- Keeps dust and rain out of a ball bearing and grease in. When the user pumps in fresh grease, the surplus must escape past it.
- Datum: inner face of the steel washer that carries it; plus is outward. The washer is 0.4 mm thick with a 45.2 mm bore. Beyond 52.4 mm its inner face is clamped and must stay bare.
- Runs on the inner ring: ground steel, 40.3 mm across, 1,500 rpm. The usable land ends at +1.75.
- The ball cage reaches to -1.37.
- A shield covers it from outside, with its inner face at +1.65.
- Lithium grease, -15 to +80 °C.
- Needed: 100,000 a year.

Surplus grease has to get out, so the lip leans outward at 35 degrees: pressure from inside lifts it off the ring. Its free edge is 39.8 mm across, a grip of 0.25 mm on the 40.3 mm land. Surface speed there is π × 0.0403 × 25 = 3.2 m/s, which NBR can take in grease.

The rubber is 0.8 mm thick. It covers the washer's inner face out to 49 mm, leaving the clamped rim bare, and stays 0.57 mm clear of the cage. It also covers the edge of the washer's bore and is 1.2 mm thick there, so most of the bending falls to the thinner lip, which starts at 43 mm.

The free tip ends 0.98 mm above the datum, which leaves it room to bend outward on the ring before it meets the shield. Compression moulding straight onto the washer forms and bonds the rubber in one step, and the steel keeps it from shrinking out of round.

The part in CadQuery (millimetres):

```python
"""Lip seal."""

from math import cos, radians, sin, tan
import cadquery as cq

LAND_D = 40.3
SHEET_T = 0.4
WASHER_BORE = 45.2
SEAL_D, RUBBER_T = 49, 0.8  # the rubber is vulcanised to the washer's inner face and bore
LIP_ROOT_D, LIP_ANGLE, LIP_GRIP = 43, 35, 0.25  # it leans outward, clear of the shield, and grease lifts it at 0.4 bar


def lip_section():
    """Corners of the lip seal's section, from the washer's inner face: its outer side from the tip to the rim, then its inner side back to the sealing edge."""
    a, edge, root, bore = radians(LIP_ANGLE), LAND_D / 2 - LIP_GRIP, LIP_ROOT_D / 2, WASHER_BORE / 2
    rise, heel = (root - edge) * tan(a) - RUBBER_T, root + RUBBER_T * tan(a / 2)
    return [(edge + RUBBER_T * sin(a), rise + RUBBER_T * cos(a)), (heel, 0), ((heel + bore) / 2, SHEET_T), (bore, SHEET_T), (bore, 0), (SEAL_D / 2, 0),
            (SEAL_D / 2 - RUBBER_T / 4, -RUBBER_T), (root, -RUBBER_T), (edge, rise)]


seal = cq.Workplane("XZ").polyline(lip_section()).close().revolve(360, (0, 0, 0), (0, 1, 0))

result = seal
```
